- Moves a laser's lens tube vertically; 120 a year.
- Datum: tube axis, and the drive nut's flange seat when raised. x right, y back, z up.
- Tube: M33 x 1 neck, 12 long, above a 48 mm shoulder.
- Nut at y 46: body 14, 12 long; flange 27 in x, 18 in y, 4 thick; four M3 on a 21 circle at 30, 150, 210 and 330 degrees.
- Guide block: 45 long, face at y 45, centre x -29, z 40; four M3 at 20 x 20. Its rail: 12 wide, front at y 50, down the whole travel.
- Mirror block, fixed over the tube: x -24 to 39, y -28 to 28, from z 6 up.
- Travel: 3 up, 164.5 down. Fixed stop pads: x -29, y 38.5, z 67; x 18, y 38, z -176.5.
- Limit sensors: faces at x 31, y 44, z 1 and -173; they see aluminium at 1 mm, steel at 2.5.
- A driver passes at y 29, 9 mm wide, before the mirror block goes in.
- Walls: x -49.5 and 39, y -30.5 and 58.
- A jammed nozzle: 424 N.

Tube and guide must stay parallel, so I mill shelf and leg as one angle from 6061 block. Two screwed plates would save chips but add a joint to square up.

The shelf is 12 thick, the length of the tube's neck. A jammed nozzle puts 424 x 46 N mm into the leg; at its root, 29 wide and 13 thick, that gives 24 MPa.

The leg rises to z 64, 1.5 past the guide block, so the upper pad meets solid metal and not the block's end cap. The shelf's underside meets the lower pad.

The right edge runs 0.6 from the sensors, inside their 1 mm for aluminium. A 3 mm step at its foot sets where the lower one trips.

The nut's hole is 14.5, so the nut can settle on the screw's line before it is tightened.

The model, in CadQuery:

```python
"""Lens carriage. Here z 0 lies 34 above the nut's flange seat."""

import math
import cadquery as cq

CLEARANCE = {3: 3.4, 4: 4.5, 5: 5.5, 6: 6.6, 8: 9}  # ISO 273
PAD_PROUD = 3
SMALL_SWITCH, SENSING_GAP = (24, 8), 0.6  # limit sensor: it sees steel at 2.5 mm and aluminium at 1 mm
HEAD_HALF = 51
HEAD_BACK = 70
HEAD_TOP = 48
HEAD_PLATE = 12
HEAD_HIGH = HEAD_TOP - HEAD_PLATE
HEAD_SIDE = HEAD_HALF - HEAD_PLATE
HEAD_REAR = HEAD_BACK - HEAD_PLATE
Z_SCREW_Y = 46
Z_RAIL_X = -29
Z_BLOCK_Z = 6
Z_BLOCK_HOLES = 20
Z_BLOCK_FACE, LEG_T = HEAD_REAR - 13, 13  # size 12 miniature guide
SHELF_UNDER = -46
SHELF_TOP = -34
FLAG_STEP = 3
Z_NUT_HOLES = [(10.5 * math.cos(math.radians(a)), 10.5 * math.sin(math.radians(a))) for a in (30, 150, 210, 330)]  # 0802 ball nut
COLUMN_SCREW = 17
TUBE_D = 48
TUBE_THREAD = 33
Z_UP = 3


def block(x, y, z):
    """A box between two values on each axis."""
    return cq.Workplane("XY", origin=(x[0], y[0], z[0])).box(x[1] - x[0], y[1] - y[0], z[1] - z[0], centered=False)


def span(size, middle=0):
    return middle - size / 2, middle + size / 2


(left, right), nose, t = span(29, Z_RAIL_X), TUBE_D / 2, SHELF_TOP - SHELF_UNDER
flag = HEAD_SIDE - SMALL_SWITCH[1] - SENSING_GAP

shelf = (
    cq.Workplane("XY", origin=(0, 0, SHELF_UNDER))
    .polyline([(-nose, -nose), (flag, -nose), (flag, HEAD_REAR - 2), (right + 1, HEAD_REAR - 2),
               (right + 1, Z_BLOCK_FACE), (left, Z_BLOCK_FACE), (left, 20)])
    .close()
    .extrude(t)
    .edges("|Z and <Y")
    .fillet(12)
    .edges(cq.selectors.NearestToPointSelector((right + 1, Z_BLOCK_FACE, SHELF_UNDER + t / 2)))
    .fillet(8.5)
)

part = (
    shelf
    .union(block((left, right), (Z_BLOCK_FACE - LEG_T, Z_BLOCK_FACE), (SHELF_UNDER, HEAD_HIGH - PAD_PROUD - Z_UP)))
    .cut(block((flag - 4, flag), (-nose, HEAD_REAR), (SHELF_UNDER, SHELF_UNDER + FLAG_STEP)))  # its edge trips the lower sensor
)

part = (
    part.copyWorkplane(cq.Workplane("XY", origin=(0, 0, SHELF_TOP)))
    .pushPoints([(0, 0)])
    .hole(TUBE_THREAD, t)
    .pushPoints([(0, Z_SCREW_Y)])
    .hole(14.5, t)  # room to set the nut on the screw's line
    .pushPoints([(x, Z_SCREW_Y + y) for x, y in Z_NUT_HOLES])
    .hole(3, t)
    .pushPoints([(0, Z_SCREW_Y - COLUMN_SCREW)])
    .hole(9, t)  # lets a driver reach a screw of the motor's column, above
)

result = (
    part.copyWorkplane(cq.Workplane("XZ", origin=(Z_RAIL_X, Z_BLOCK_FACE - LEG_T, Z_BLOCK_Z)))
    .rarray(Z_BLOCK_HOLES, Z_BLOCK_HOLES, 2, 2)
    .hole(CLEARANCE[3], LEG_T)
)
```
